Front half of a toy robot's trunk, split at y = 0; x is sideways, z height above the floor, in mm. The head rocks up to 13° about a fore-and-aft pin at z 110, inside a skirt of 20.1 radius. Its 9 wide stem and nine leads enter from above. The pin's Ø8 housing ends at y −16.6 and brings 45 N. A forced head presses 90 N on the shoulder.

A Ø59.4 dial faces out at (0, −35.7, 63.2), tipped up 11°; its feet lie at y −18.3, at x ±33.4, z 55.5 and x 0, z 25. Fixed arms, with Ø30.2 roots and Ø33.6 flanges, run from (±42.6, −4, 79.4) towards (±62.7, −23, 91). The rear half joins at x ±22, z 95.5 and x ±47, z 51, with a 2 thick gearbox wing between at the latter. The feet join from below at (±33, −23.5, 40.3). Indoor use; 60,000 a year.

The skirt must clear the neck at every tilt, so I make the neck a ball of 19.5 mm radius centred on the pin, which leaves 0.6 mm all round. A 25 × 21.5 mm slot in its top passes stem and leads: at 13° the stem's edge reaches 8.1 mm of the 12.5 available.

The shell is moulded in ABS, 2.2 mm thick, and draws forwards off its core. Bosses for the dial and the rear half stand on the front wall along that draw; those at x ±47 stop 2 mm short of the split to pinch the gearbox wing. The two bosses for the feet point down, across the draw, and need side slides.

Each arm's socket is open towards the split, so the arm slides in and its flange drops into a groove behind a 2.4 mm land. A round seat takes the pin's housing, so the 45 N goes straight into the shell. A 2 mm lip lines up the rear half.

The part in CadQuery (millimetres):

```python
"""Torso front."""

import math
import cadquery as cq

WALL, INNER_WALL, RIB = 2.2, 1.7, 1.3
DRAFT, RIB_DRAFT = 1, 0.6
PLAY, LEAD_IN = 0.15, 0.4
LIP_H, LIP_OUT, LIP_IN = 2, 1.15, 2.1  # the lip lies between these depths under the skin
SHELL_PILOT = 2.15
SHELL_BOSS = 5.4
LUG_T = 2
PIVOT_Z = 110
HEAD_W = 160
FACE_Y = -40
TORSO_ROWS = ((10, 58, 31), (18, 59.5, 34), (27, 59.5, 37), (38, 58, 38.6), (51, 55.3, 36.7), (64, 50.4, 32.7), (79, 40, 26.6), (92, 30.6, 21.4), (101, 24, 18.4), (109, 15.5, 15.5))
NECK_R = 19.5
NECK_SLOT, NECK_SLOT_Z = (25, 21.5), 119
TORSO_SCREWS = ((22, 95.5), (47, 51))
WAIST_SCREW = (33, 23.5)
WAIST_Z = 40.3
WAIST_BOSS_H = 8
SHOULDER = (42.6, -4, 79.4)
HAND = (62.7, -23, 91)
ARM_ROLL = 58
SEAM_TILT = 13
COLLAR_RINGS = ((0, 17.5), (6, 20))  # depth behind the seam, radius
COLLAR_SWELL = 5  # at its back the collar swells round the arm's flange
COLLAR_ROOT, COLLAR_ROOT_WAY, COLLAR_ROOT_R = (27, 1, 68), (0.8, -0.2, 0.6), (18, 23)
SPIGOT_R = 15.1
SOCKET_LAND = 2.4
ARM_FLANGE_R = 16.8
ARM_FLANGE_T = 2.6
DIAL_AT, DIAL_TILT = (0, -35.7, 63.2), 11
BEZEL_R = 29.6
BEZEL_DEPTH = 13
DIAL_LUG = (33.4, 55.5)
DIAL_LOW_LUG = (0, 25)
DIAL_LUG_Y = -18.3
FOOT_ROWS = ((0, 35.3, 0, 16.7), (6, 37.8, 5.5, 17.9), (13, 45, 12, 24), (23, 50.3, 20, 31.8), (36, 52.3, 30, 37.4),
             (50, 48.5, 39, 39.7), (63, 38.5, 48, 39.9), (73, 21, 55, 38.6), (76.3, 0, 58, 37.8))
PIVOT_L = 30
BOX_HALF = 12.5
JOURNAL_D = 8
JOURNAL_Y = PIVOT_L / 2 + 1.6
SPIGOT_L = SOCKET_LAND + PLAY + ARM_FLANGE_T
BACK = cq.Vector(0, 1, 0)


def tan(degrees):
    return math.tan(math.radians(degrees))


def polar(radius, degrees):
    return radius * math.cos(math.radians(degrees)), radius * math.sin(math.radians(degrees))


def paired(*spots):
    return [(side * x, rest) for x, rest in spots for side in (1, -1)]


def group(shapes):
    return cq.Workplane("XY").newObject(shapes)


def taper(start, end, d, draft):
    """A round pin that is d across at its start and grows by the draft."""
    way = cq.Vector(*end) - cq.Vector(*start)
    return cq.Solid.makeCone(d / 2, d / 2 + way.Length * tan(draft), way.Length, cq.Vector(*start), way)


def pins(spots, y0, y1, d, draft):
    return [taper((x, y0, z), (x, y1, z), d, draft) for x, z in spots]


def posts(spots, z0, z1, d, draft):
    return [taper((x, y, z0), (x, y, z1), d, draft) for x, y in spots]


def bores(shape, spots, mouth, end, d, draft=RIB_DRAFT):
    """Cored holes that narrow by the draft, with a lead-in at the mouth; shape is pins or posts."""
    lead = mouth + math.copysign(LEAD_IN, end - mouth)
    return [hole.fuse(cone) for hole, cone in zip(shape(spots, lead, end, d, -draft), shape(spots, lead, mouth, d, 45))]


def faired(rows, t):
    """The row at place t on a smooth curve through all rows."""
    k = min(max(int(t), 0), len(rows) - 2)
    b, c, f = rows[k], rows[k + 1], t - k
    a = rows[k - 1] if k else [2 * p - q for p, q in zip(b, c)]
    d = rows[k + 2] if k + 2 < len(rows) else [2 * q - p for p, q in zip(b, c)]
    return [q + f * (r - p + f * (2 * p - 5 * q + 4 * r - s + f * (3 * (q - r) + s - p))) / 2 for p, q, r, s in zip(a, b, c, d)]


def hoop(points):
    edge = cq.Edge.makeSpline(points, periodic=True, parameters=[float(k) for k in range(len(points) + 1)])
    return cq.Wire.assembleEdges([edge])


def outward(surface, u, s, step=1e-3):
    return (surface(u + step, s) - surface(u - step, s)).cross(surface(u, s + step) - surface(u, s - step)).normalized()


def under(surface, u, s, depth):
    return surface(u, s) - outward(surface, u, s) * depth


def lofted(surface, last, steps, depth, count):
    """The solid inside a surface, or inside the wall so deep under it, with level ends."""
    rings = [[under(surface, k / count, last * i / steps, depth) for k in range(count)] for i in range(steps + 1)]
    for i, z in ((0, surface(0, 0).z), (-1, rings[-1][0].z)):
        rings[i] = [cq.Vector(p.x, p.y, z) for p in rings[i]]
    return cq.Solid.makeLoft([hoop(ring) for ring in rings])


def chest(u, s):
    z, a, b = faired(TORSO_ROWS, s)
    x, y = polar(1, 360 * u - 90)
    return cq.Vector(a * x, b * y, z)


def wall_depth(spot, body):
    """The depth at which a line along y meets the front of a body."""
    x, z = spot
    line = cq.Edge.makeLine(cq.Vector(x, FACE_Y, z), cq.Vector(x, 0, z))
    return min(v.Y for v in line.intersect(body.val()).Vertices())


def screw_bosses(room, spots, top, boss, pilot):
    """Bosses that rise from the front wall of a room to a depth, and their pilot holes."""
    return pins(spots, top, FACE_Y, boss, RIB_DRAFT), [bores(pins, [spot], top, wall_depth(spot, room) + 0.8, pilot)[0] for spot in spots]


def arm_plane():
    """The right arm's own frame: z runs from the shoulder to the hand."""
    way = (cq.Vector(*HAND) - cq.Vector(*SHOULDER)).normalized()
    front = (way * way.y - BACK).normalized()
    x, y = polar(1, ARM_ROLL)
    return cq.Plane(cq.Vector(*SHOULDER), front * x + front.cross(way) * y, way)


ARM = arm_plane()
SEAM = ARM.rotated((SEAM_TILT, 0, 0))  # where arm and collar meet


def along_arm(outline, near, far):
    """An outline in the seam's plane, drawn along the arm between two depths behind the seam."""
    slant = ARM.zDir * (1 / ARM.zDir.dot(SEAM.zDir))
    face = cq.Face.makeFromWires(outline.val()).translate(slant * -near)
    return cq.Solid.extrudeLinear(face, slant * (near - far))


def seam_disc(radius):
    """A disc in the seam's plane."""
    return cq.Workplane(SEAM).circle(radius)


def mirrored(shapes):
    return [s for shape in shapes for s in (shape, shape.mirror("YZ"))]


def collar(depth, steps=8, count=32):
    """The right shoulder's collar, or the room inside it."""
    (_, lip), (back, flared) = COLLAR_RINGS
    start = depth / WALL * SOCKET_LAND
    rings = [
        (SEAM.origin - SEAM.zDir * start, SEAM.zDir, lip, lip, 0),
        (SEAM.origin - SEAM.zDir * (back + start / 2), SEAM.zDir, flared, flared, COLLAR_SWELL),
        (cq.Vector(*COLLAR_ROOT), cq.Vector(*COLLAR_ROOT_WAY).normalized(), *COLLAR_ROOT_R, 0),
    ]
    ovals = []
    for origin, normal, deep, high, swell in rings:
        frame = cq.Plane(origin, normal * normal.y - BACK, normal)
        turns = [polar(1, 360 * k / count) for k in range(count)]
        ovals.append([frame.toWorldCoords(((deep - depth + swell / 2) * x - swell / 2, (high - depth) * y)) for x, y in turns])
    # the middle oval pulls the skin towards it, as the middle pole of a parabola does
    sections = []
    for t in (i / steps for i in range(steps + 1)):
        sections.append(hoop([a * (1 - t) ** 2 + b * (2 * t * (1 - t)) + c * t ** 2 for a, b, c in zip(*ovals)]))
    return cq.Solid.makeLoft(sections)


def torso_body(depth):
    neck = cq.Workplane(cq.Plane((0, 0, PIVOT_Z), (1, 1, 0), (0, 0, 1))).sphere(NECK_R - depth)
    return (
        cq.Workplane(obj=lofted(chest, len(TORSO_ROWS) - 1, 18, depth, 32))
        .union(neck)
        .union(group(mirrored([collar(depth)])))
    )


def above_waist():
    """All that lies before the parting and above the V-shaped seam between torso and feet."""
    seam = [(x, z) for _, _, x, z in FOOT_ROWS]
    seam = [(-x, z) for x, z in seam[:0:-1]] + seam
    reach = FOOT_ROWS[-1][0] + 5
    return (
        cq.Workplane("XZ")
        .spline(seam)
        .lineTo(reach, seam[-1][1])
        .lineTo(reach, 2 * PIVOT_Z)
        .lineTo(-reach, 2 * PIVOT_Z)
        .lineTo(-reach, seam[0][1])
        .close()
        .extrude(reach)
    )


def torso_outline(depth):
    """The torso at its parting, where the lip runs: at the hips and round the neck. It is as thick as the lip is high."""
    side = [(p.x, p.z) for p in (under(chest, 0.25, k / 2, depth) for k in range(4, 19))]
    other = [(-x, z) for x, z in reversed(side)]
    neck = cq.Workplane("XZ").center(0, PIVOT_Z).circle(NECK_R - depth).extrude(-LIP_H)
    return (
        cq.Workplane("XZ")
        .spline(side)
        .lineTo(*other[0])
        .spline(other[1:], includeCurrent=True)
        .close()
        .extrude(-LIP_H)
        .union(neck)
    )


def lip_bands():
    bands = cq.Workplane("XZ")
    for low, high in ((WAIST_Z + 2, TORSO_SCREWS[1][1] + 6), (TORSO_SCREWS[0][1] + 6, NECK_SLOT_Z)):
        bands = bands.moveTo(0, (low + high) / 2).rect(HEAD_W, high - low)
    return bands.extrude(-LIP_H)


def waist_bosses():
    """Shelves on the wall with a boss hanging under each, for the screws that come up from the feet."""
    spots = paired((WAIST_SCREW[0], -WAIST_SCREW[1]))
    top = WAIST_Z + WAIST_BOSS_H
    middles = [(x, y - 10) for x, y in spots]
    above = (
        cq.Workplane("XY", origin=(0, -WAIST_SCREW[1], top + INNER_WALL))
        .transformed(rotate=(-2 * DRAFT, 0, 0))
        .rect(HEAD_W, HEAD_W)
        .extrude(10)
    )
    ribs = (
        cq.Workplane("XY", origin=(0, 0, top))
        .pushPoints(middles)
        .rect(RIB + 0.1, 20)
        .extrude(-WAIST_BOSS_H + 0.5, taper=RIB_DRAFT)
    )
    bosses = (
        cq.Workplane("XY", origin=(0, 0, top))
        .pushPoints(middles)
        .slot2D(20 + SHELL_BOSS + 1.6, SHELL_BOSS + 1.6, 90)
        .extrude(2 * INNER_WALL)
        .cut(above)
        .union(group(posts(spots, WAIST_Z, top, SHELL_BOSS, DRAFT)))
        .union(ribs)
    )
    return bosses, bores(posts, spots, WAIST_Z, top, SHELL_PILOT)


def neck_slot():
    """The opening in the neck ball for the lever's stem and the leads."""
    x, y = NECK_SLOT[0] / 2, NECK_SLOT[1] / 2
    return (
        cq.Workplane("XY", origin=(0, 0, NECK_SLOT_Z))
        .polyline([(x, 0), (x - 0.5, y), (0.5 - x, y), (-x, 0), (0.5 - x, -y), (x - 0.5, -y)])
        .close()
        .extrude(NECK_R)
        .edges("|Z")
        .edges(">Y or <Y")
        .fillet(3.5)
    )


def torso_half(inside, features):
    """Shell, sockets, waist bosses and the journal's seat, with the half's own features standing on its wall."""
    hanging, pilots = waist_bosses()
    seat = pins([(0, PIVOT_Z)], -(BOX_HALF + 0.5), -NECK_R, JOURNAL_D + 2 * INNER_WALL + 0.2, DRAFT)
    journal = pins([(0, PIVOT_Z)], -BOX_HALF, -(JOURNAL_Y + 0.1), JOURNAL_D + PLAY, -RIB_DRAFT)
    room = inside.cut(group([*hanging.solids().vals(), *features, *seat])).union(group(journal))
    sockets = mirrored([along_arm(seam_disc(SPIGOT_R + PLAY), -1, SPIGOT_L + 0.45)])
    return (
        torso_body(0)
        .intersect(above_waist())
        .cut(room)
        .cut(group([*sockets, *pilots]))
        .cut(neck_slot())
    )


def flange_groove():
    return along_arm(seam_disc(ARM_FLANGE_R + 0.3), SOCKET_LAND, SPIGOT_L + 2)


DIAL_LUGS = [*paired(DIAL_LUG), DIAL_LOW_LUG]

inside = torso_body(WALL)
bosses, pilots = zip(screw_bosses(inside, paired(TORSO_SCREWS[0]), 0, SHELL_BOSS, SHELL_PILOT),
                     screw_bosses(inside, paired(TORSO_SCREWS[1]), -LUG_T, SHELL_BOSS, SHELL_PILOT),
                     screw_bosses(inside, DIAL_LUGS, DIAL_LUG_Y, SHELL_BOSS, SHELL_PILOT))

# the arm's spigot slides in from the parting
mouth = (
    cq.Workplane(SEAM)
    .transformed(rotate=(0, 0, math.degrees(math.atan2(SEAM.yDir.y, SEAM.xDir.y))))
    .center(6, 0)
    .rect(12, 2 * (SPIGOT_R + PLAY))
)
lip = torso_outline(LIP_OUT).cut(torso_outline(LIP_IN)).intersect(lip_bands())
dial = (
    cq.Workplane("XY", origin=DIAL_AT)
    .transformed(rotate=(90 - DIAL_TILT, 0, 0))
    .workplane(offset=-BEZEL_DEPTH - 5)
    .circle(BEZEL_R + PLAY + 0.15)
    .extrude(BEZEL_DEPTH + 10)
)

result = (
    torso_half(inside, sum(bosses, []))
    .union(lip)
    .cut(dial)
    .cut(group(mirrored([along_arm(mouth, -1, SPIGOT_L + 0.45), flange_groove()])))
    .cut(group(sum(pilots, [])))
)
```
